Two million times a year, a disposable stopcock needs the turning member that joins any two of its three ports, shuts the third, and is worked by a fingertip with 15 N at most. It stays for good in a PC barrel whose bore, from its axis and the ports' plane z = 0, is 7.40 mm across, widens upward 0.5° a side and grips up to z = 3; the 1.8–1.9 mm ports lie in line and to one side, a 6.7 mm lip spans z = −5.8 to −6.2 above an 8 mm recess ending at −8, and the rim at z = 5 carries a 90° stop, 3 mm high, opposite the side port. The handle swings 90° either way from the side port, clears 11 mm collars beyond 13.3 mm and hubs beyond 18.5 mm from the axis, takes 20 N, and the seal must hold 3.1 bar after years in store.

HDPE is soft enough to conform to the PC bore, and it moulds in one shot with its handle. The stem is 7.46 mm at z = 0, so 0.06 mm of interference seals the ports and holds the setting.

A 2.1 mm through hole and a 1.8 mm branch form a T. The branch points away from the lever, which therefore points at the shut port. Cores from both ends leave stem walls of 1.2 to 1.3 mm, and a pocket thins the shut-off face to 1.0 mm so that it does not sink.

Four slits split the foot into fingers. Their 7.35 mm barb bends in past the lip and catches 0.325 mm a side. A 90° block under the head stands on the rim and meets the stop at each end of travel.

The lever's round end is centred 14.8 mm out, so 15 N gives 222 N mm. Its underside, at z = 6.5, clears the collars, and it deepens towards the rim where bending is greatest.

The part in CadQuery (millimetres):

```python
"""Plug."""

import math
import cadquery as cq

DRAFT = 0.5
SLOPE = math.tan(math.radians(DRAFT))
BARREL_D = 11
BARREL_L = 16
RIM_Z = 5
BORE_D, BAND = 7.4, 3  # sealing band, to either side of the ports
LIP_D = 6.7
RAMP_Z = -4.6
LIP_Z = -5.8
SHOULDER_Z = -6.2
STOP_ARC, STOP_ROOT = 90, 0.8  # stop lug: the barrel's whole wall, carried on above the rim
SWING = 90  # of the lever to either side
HEAD_D, SKIRT_D, EDGE_ROUND, CORNER_ROUND = 11, 11.6, 0.4, 0.3
TOP_Z, STEP_H, LEVER_T, HEAD_DRAFT = 11, 0.9, 4.5, 1
LEVER_L, LEVER_W, PAD_D = 17.5, 4.6, 5.4
LOBE_L, LOBE_D = 7.5, 3.4
ARROW_AT, ARROW_SIDE, ARROW_ROUND = 5.7, 2.4, 0.3
ARROW_DEPTH, ARROW_FLANK = 0.35, 35
SINK_D, POCKET_D, CORE_D = 8, 5.8, 5.2
INTERFERENCE = 0.06  # on the stem's diameter: it seals and holds the setting; the cavities are tuned to 0.035 to 0.085
PLAY = 0.2  # over the stop lug, and across the neck in its lip
GROOVE_D, GROOVE_H = 10, 1.3  # cores the head
HOLE_D, BRANCH_D, WEB_WALL = 2.1, 1.8, 0.7  # T passage and the wall round it
RELIEF_W, RELIEF_T = 1.6, 1  # cores the web behind the shut-off face, opposite the branch
BARB_D, BARB_LAND, END_PLAY, NOSE_D, FOOT_CORE_D = 7.35, 0.3, 0.2, 6.5, 4.9  # barb that snaps under the lip
SLIT_W, SLIT_Z = 1.8, -3.3  # four slits part the foot into spring fingers
LEVER_WALL = 1.6
HAUNCH_L = 13  # the lever deepens toward the rim, and stays clear of a lock collar
FOOT_Z, STOP_Z = -BARREL_L / 2, BARREL_L / 2
HEAD_Z = STOP_Z + PLAY
NOSE_Z = FOOT_Z + PLAY
WEB_Z = HOLE_D / 2 + WEB_WALL
LEVER_Z = TOP_Z - LEVER_T
PAD_AT = LEVER_L - PAD_D / 2
MALE_ARM = (1, 0, 0)
BRANCH = (0, 1, 0)


def bore_r(z):
    return BORE_D / 2 + SLOPE * z


def stem_r(z):
    return bore_r(z) + INTERFERENCE / 2


def wedge(middle, arc):
    """The outline of a sector about Z that reaches past the lever's end."""
    angles = [math.radians(middle + way * arc / 2) for way in (-1, 1)]
    return [(0, 0), *[(2 * LEVER_L * math.cos(a), 2 * LEVER_L * math.sin(a)) for a in angles], (0, 0)]


def edges_at(piece, z):
    reach = 2 * LEVER_L
    return piece.edges(cq.selectors.BoxSelector((-reach, -reach, z - 0.05), (reach, reach, z + 0.05), boundingbox=True))


def foot_core():
    """The room in the plug's foot: it runs out between the fingers, and up behind the shut-off face as far as the passage does."""
    core = (
        cq.Workplane("XY", origin=(0, 0, NOSE_Z))
        .circle(FOOT_CORE_D / 2)
        .extrude(-WEB_Z - NOSE_Z, taper=DRAFT)
        .faces(">Z").edges().fillet(CORNER_ROUND)
    )
    relief = (
        cq.Workplane("XY", origin=(0, -WEB_Z - RELIEF_T / 2, RAMP_Z))
        .placeSketch(cq.Sketch().rect(RELIEF_W, RELIEF_T).vertices().fillet(EDGE_ROUND).reset())
        .extrude(HOLE_D / 2 - RAMP_Z, taper=DRAFT)
        .faces(">Z").edges().fillet(CORNER_ROUND)
    )
    slit_top = SLIT_W / 2 - (SLIT_Z - NOSE_Z) * math.tan(math.radians(2 * DRAFT))
    blade = (
        cq.Workplane("XZ")
        .polyline([(-SLIT_W / 2, NOSE_Z), (SLIT_W / 2, NOSE_Z), (slit_top, SLIT_Z), (-slit_top, SLIT_Z)])
        .close()
        .extrude(BORE_D / 2 + PLAY, both=True)
        .edges("|Y").edges(">Z").fillet(EDGE_ROUND)
    )
    return core.union(relief).union(blade).union(blade.rotate((0, 0, 0), (0, 0, 1), 90))


def passage(d, start, end, direction):
    """A drafted hole from the axis along a direction, d across at the origin."""
    return cq.Solid.makeCone(
        d / 2 + SLOPE * start, d / 2 + SLOPE * end, end - start, cq.Vector(*direction) * start, cq.Vector(*direction)
    )


neck_r, barb_z = (LIP_D - PLAY) / 2, SHOULDER_Z - END_PLAY
sink_z = TOP_Z - (SINK_D - POCKET_D) / 2
lean = math.degrees(math.tan(math.radians(HEAD_DRAFT)) * (HEAD_Z - RIM_Z) / (BARREL_D / 2))
block = wedge(-90, 360 - 2 * SWING - STOP_ARC + 2 * lean)
head_plane = cq.Workplane("XY", origin=(0, 0, HEAD_Z))

# Head with its lever and three lobes, stepped out to a skirt
lever = (
    cq.Sketch()
    .push([(0, -PAD_AT / 2)]).rect(LEVER_W, PAD_AT).reset()
    .push([(0, -PAD_AT)]).circle(PAD_D / 2).reset()
    .clean()
    .vertices(cq.selectors.BoxSelector((-PAD_D, CORNER_ROUND - PAD_AT, -1), (PAD_D, -HEAD_D / 2, 1)))
    .fillet(CORNER_ROUND)
    .reset()
)
lobe_at = LOBE_L - LOBE_D / 2
plan = (
    lever.copy()
    .circle(HEAD_D / 2)
    .push([(lobe_at, 0), (0, lobe_at), (-lobe_at, 0)]).circle(LOBE_D / 2).reset()
    .clean()
    .vertices(cq.selectors.BoxSelector((-HEAD_D / 2, -HEAD_D / 2, -1), (HEAD_D / 2, HEAD_D / 2, 1)))
    .fillet(CORNER_ROUND)
    .reset()
)
plug = (
    head_plane.placeSketch(plan)
    .extrude(TOP_Z - HEAD_Z, taper=HEAD_DRAFT)
    .faces(">Z").edges().fillet(EDGE_ROUND)
)
skirt = (
    cq.Workplane("XY", origin=(0, 0, HEAD_Z))
    .circle(SKIRT_D / 2)
    .extrude(TOP_Z - STEP_H - HEAD_Z, taper=HEAD_DRAFT)
)
plug = plug.union(skirt)

# Under the lever a block stands on the rim, and its two ends meet the stop lug; elsewhere a groove cores the head
groove = (
    cq.Workplane("XY", origin=(0, 0, HEAD_Z))
    .placeSketch(cq.Sketch().circle(GROOVE_D / 2).polygon(block, mode="s"))
    .extrude(GROOVE_H, taper=HEAD_DRAFT)
)
plug = plug.cut(groove)
for outline in (cq.Sketch().circle(SKIRT_D / 2).polygon(block, mode="i"), lever):
    plug = plug.union(
        cq.Workplane("XY", origin=(0, 0, HEAD_Z)).placeSketch(outline).extrude(RIM_Z - HEAD_Z, taper=HEAD_DRAFT)
    )
haunch = (
    cq.Workplane("YZ")
    .polyline([(-SKIRT_D / 2, RIM_Z), (-HAUNCH_L, LEVER_Z), (-LEVER_L, LEVER_Z), (-LEVER_L, RIM_Z)])
    .close()
    .extrude(PAD_D, both=True)
)
plug = plug.cut(haunch)

# Stem, neck and barb
stem = (
    cq.Workplane("XZ")
    .polyline([
        (0, NOSE_Z), (NOSE_D / 2, NOSE_Z), (BARB_D / 2, barb_z - BARB_LAND), (BARB_D / 2, barb_z), (neck_r, barb_z),
        (neck_r, LIP_Z), (stem_r(-BAND), -BAND), (stem_r(sink_z), sink_z), (0, sink_z),
    ])
    .close()
    .revolve(360, (0, 0, 0), (0, 1, 0))
)
plug = plug.union(stem)

# The groove is rounded, and the block's ends clear the lug's root
plug = edges_at(plug, HEAD_Z + GROOVE_H).fillet(CORNER_ROUND)
plug = (
    edges_at(plug, RIM_Z)
    .filter(lambda e: e.geomType() == "LINE" and abs(e.Center().x) > LEVER_W / 2)
    .chamfer(STOP_ROOT)
)

# Countersunk pocket above the web, core below it
pocket = (
    cq.Workplane("XZ")
    .polyline([
        (0, WEB_Z), (CORE_D / 2 - SLOPE * (HEAD_Z - WEB_Z), WEB_Z), (CORE_D / 2, HEAD_Z), (POCKET_D / 2, sink_z),
        (SINK_D / 2, TOP_Z), (0, TOP_Z),
    ])
    .close()
    .revolve(360, (0, 0, 0), (0, 1, 0))
    .faces("<Z").edges().fillet(EDGE_ROUND)
)
plug = plug.cut(pocket).cut(foot_core())

# Channel under the lever
channel_l = PAD_AT - stem_r(RIM_Z) - PLAY
channel = (
    cq.Workplane("XY", origin=(0, channel_l / 2 - PAD_AT, RIM_Z))
    .placeSketch(
        cq.Sketch()
        .rect(LEVER_W - 2 * LEVER_WALL, channel_l).vertices().fillet(2 * CORNER_ROUND).reset()
        .push([(0, -channel_l / 2)]).circle(PAD_D / 2 - LEVER_WALL).reset()
        .clean()
    )
    .extrude(TOP_Z - LEVER_WALL - RIM_Z, taper=HEAD_DRAFT)
    .faces(">Z").edges().fillet(CORNER_ROUND)
)
plug = plug.cut(channel)

# T passage: a drafted through hole, and a narrower branch away from the lever
plug = plug.cut(cq.Workplane(obj=passage(HOLE_D, -BORE_D, BORE_D, MALE_ARM)))
plug = plug.cut(cq.Workplane(obj=passage(BRANCH_D, 0, BORE_D, BRANCH)))

# An arrow over each opening
arrow = (
    cq.Workplane("XY", origin=(ARROW_AT, 0, TOP_Z))
    .polygon(3, 2 * (ARROW_SIDE / math.sqrt(3) - 2 * ARROW_ROUND))
    .offset2D(ARROW_ROUND)
    .extrude(-ARROW_DEPTH, taper=ARROW_FLANK)
)
for angle in (0, 90, 180):
    plug = plug.cut(arrow.rotate((0, 0, 0), (0, 0, 1), angle))

result = plug
```
